We need 6,000 covers a year to close the oil-side end of a servo motor and hold its front bearing and shaft seal. Take the housing's end face as datum. The housing has a 76 mm bore, 98.4 mm outside, and three M4 threads on an 86 mm circle. Behind the datum, a 47 × 14 mm bearing lies from 11 to 25 mm; it must be free to slide, pushed rearward by a wave washer (41 to 46.4 mm across, 100 N at 2 mm), and it loads the cover with 2,510 N radially at the peak. The winding leaves a 55 mm opening from 22 mm back. A 22 mm sleeve turns in the middle at up to 4,000 rpm and reaches 12 mm ahead, where a gear begins at 12.5 mm; a 35 × 6 mm lip seal must run on it. A 72 × 2 O-ring seals the cover in the housing.

The cover has to put the bearing's seat and the seal's seat on one axis with the housing's bore. I die-cast it in A380 and turn those fits; in oil it can stay bare.

The pilot is 75.96 mm, with a groove of 73 mm that squeezes the O-ring by a quarter. The rim closes metal to metal inside 93 mm. A boss of 52.5 mm carries the bearing 25 mm back, inside the winding's opening. At the seat's floor, 2,510 N × 9 mm / 5,080 mm³ is about 4.4 MPa, so its 2.75 mm wall is ample. The seat runs 2 mm past the bearing for the washer.

The seal goes in from the front against a 1.2 mm stop. The face stands 9.4 mm ahead of the joint, 3 mm short of the gear. Three scallops sink the screw heads 1 mm below that face, and three pockets between them thin the casting to a 2.5 mm web.

The part in build123d (millimetres):

```python
"""Front cover. z runs rearward, and the housing's end face, the datum, lies at z = 0.4.

NOSE_Z, COVER_Z and FRONT_BEARING_Z count from the motor's flange instead, 50 mm behind that face.
"""

from math import radians, tan
from build123d import *

LEAD_IN = 0.5
PILOT_PLAY = 0.04
M4_CLEAR = 4.5
NOSE_Z = -50
COVER_PILOT_D = 76
COVER_D, COVER_RIM_T, COVER_H, COVER_GAP, COVER_LAND_D = 96, 4, 9, 0.4, 93
DOME_D, DOME_FOOT_D = 80, 84
COVER_PCD = 86
SCALLOP_AT, SCALLOP_R, SCALLOP_FOOT_R = 48.5, 17.5, 10
POCKET_ID, POCKET_OD, POCKET_DEPTH, POCKET_RIB, POCKET_RIM, POCKET_DRAFT = 42, 69, 4.5, 10, 4.5, 6
COVER_WEB_T, COVER_PILOT_L, COVER_BOSS_D, SEAL_STOP_D, SEAL_STOP_T, WAVE_ID = 2.5, 9, 52.5, 30, 1.2, 41
SEAL_D = 35
SEAL_W = 6
SEAL_SUNK = 0.3
COVER_GROOVE_D, COVER_GROOVE_W, COVER_GROOVE_Z = 73, 2.65, 4.2  # the O-ring 72 x 2 is squeezed by a quarter
COVER_Z = NOSE_Z - COVER_GAP
FRONT_BEARING, FRONT_BEARING_Z = (20, 47, 14), -39  # 6204, floating
WAVE_GAP = 2


def slope(height, angle):
    return height * tan(radians(angle))


def half_section(points, radii=None):
    """A half section (r, z) to revolve about z; radii: {corner's number: radius}."""
    with BuildSketch() as section:
        Polygon(*points, align=None)
        for k, radius in (radii or {}).items():
            fillet(section.vertices().sort_by_distance((*points[k], 0))[0], radius)
    return Plane.XZ * section.sketch


def ring(outer_d, inner_d, z=0):
    with BuildSketch(Plane.XY.offset(z)) as annulus:
        Circle(outer_d / 2)
        Circle(inner_d / 2, mode=Mode.SUBTRACT)
    return annulus.sketch


def front_cover_blank(stock=0.0):
    """The cover as the die forms it, with the rim's back at z = 0.4 plus stock; stock lies on the faces that are turned."""
    web, boss_end = POCKET_DEPTH + COVER_WEB_T - COVER_H, FRONT_BEARING_Z + FRONT_BEARING[2] - COVER_Z + stock
    pilot, pilot_end = (COVER_PILOT_D - PILOT_PLAY) / 2 + stock, COVER_PILOT_L + stock
    inner, boss, joint = COVER_PILOT_D / 2 - 4.5, COVER_BOSS_D / 2 - slope(stock, 2), COVER_GAP + stock
    with BuildPart() as blank:
        revolve(half_section([(0, -COVER_H), (DOME_D / 2, -COVER_H), (DOME_FOOT_D / 2, -COVER_RIM_T), (COVER_D / 2 - slope(COVER_RIM_T, 3), -COVER_RIM_T),
                              (COVER_D / 2 + slope(joint, 3), joint), (pilot + stock, joint), (pilot, pilot_end), (inner + slope(pilot_end - web, 3), pilot_end),
                              (inner, web), (boss + slope(boss_end - web, 2), web), (boss, boss_end), (0, boss_end)],
                             {1: 0.8, 2: 1, 3: 0.6, 8: 1, 9: 1} | ({5: 0.5} if stock else {})), Axis.Z)
        with Locations((0, 0, -COVER_H)), PolarLocations(SCALLOP_AT, 3):
            Cone(SCALLOP_R, SCALLOP_FOOT_R, COVER_H - COVER_RIM_T, align=(Align.CENTER, Align.CENTER, Align.MIN), mode=Mode.SUBTRACT)
        with BuildSketch(Plane.XY.offset(-COVER_H)) as pockets:
            add(ring(POCKET_OD, POCKET_ID))
            with PolarLocations(SCALLOP_AT, 3):
                Circle(SCALLOP_R + POCKET_RIM, mode=Mode.SUBTRACT)
            with PolarLocations(POCKET_OD / 4, 3):
                Rectangle(POCKET_OD / 2, POCKET_RIB, mode=Mode.SUBTRACT)
            fillet(pockets.vertices(), 2.5)
        extrude(amount=POCKET_DEPTH, taper=POCKET_DRAFT, mode=Mode.SUBTRACT)
        fillet(blank.faces().filter_by(Plane.XY).group_by(Axis.Z)[1].edges(), 1)
    return blank.part


def cover_bores():
    """The seal's bore from the front and the bearing's from the rear, as (r, z) from each mouth to the seal's stop."""
    seal_floor, seat_floor = SEAL_SUNK + SEAL_W - COVER_H, FRONT_BEARING_Z - WAVE_GAP - COVER_Z
    boss_end, seat = FRONT_BEARING_Z + FRONT_BEARING[2] - COVER_Z, FRONT_BEARING[1] / 2
    return ([(SEAL_D / 2 + 0.3, -COVER_H), (SEAL_D / 2, 0.8 - COVER_H), (SEAL_D / 2, seal_floor), (SEAL_STOP_D / 2, seal_floor)],
            [(seat + LEAD_IN, boss_end), (seat, boss_end - LEAD_IN), (seat, seat_floor), (WAVE_ID / 2, seat_floor), (WAVE_ID / 2, seal_floor + SEAL_STOP_T),
             (SEAL_STOP_D / 2, seal_floor + SEAL_STOP_T)])


(front, rear), pilot = cover_bores(), (COVER_PILOT_D - PILOT_PLAY) / 2
with BuildPart() as cover:
    add(front_cover_blank())
    revolve(half_section([(0, front[0][1]), *front, *rear[::-1], (0, rear[0][1])]), Axis.Z, mode=Mode.SUBTRACT)
    chamfer([e for e in cover.edges().filter_by(GeomType.CIRCLE) if abs(e.radius - pilot) < 1e-4 and e.center().Z > 1], LEAD_IN)
    extrude(ring(COVER_D + 1, COVER_LAND_D), COVER_GAP, mode=Mode.SUBTRACT)
    extrude(ring(COVER_PILOT_D, COVER_GROOVE_D, COVER_GROOVE_Z), COVER_GROOVE_W, mode=Mode.SUBTRACT)
    with PolarLocations(COVER_PCD / 2, 3):
        Hole(M4_CLEAR / 2)

result = cover.part
```
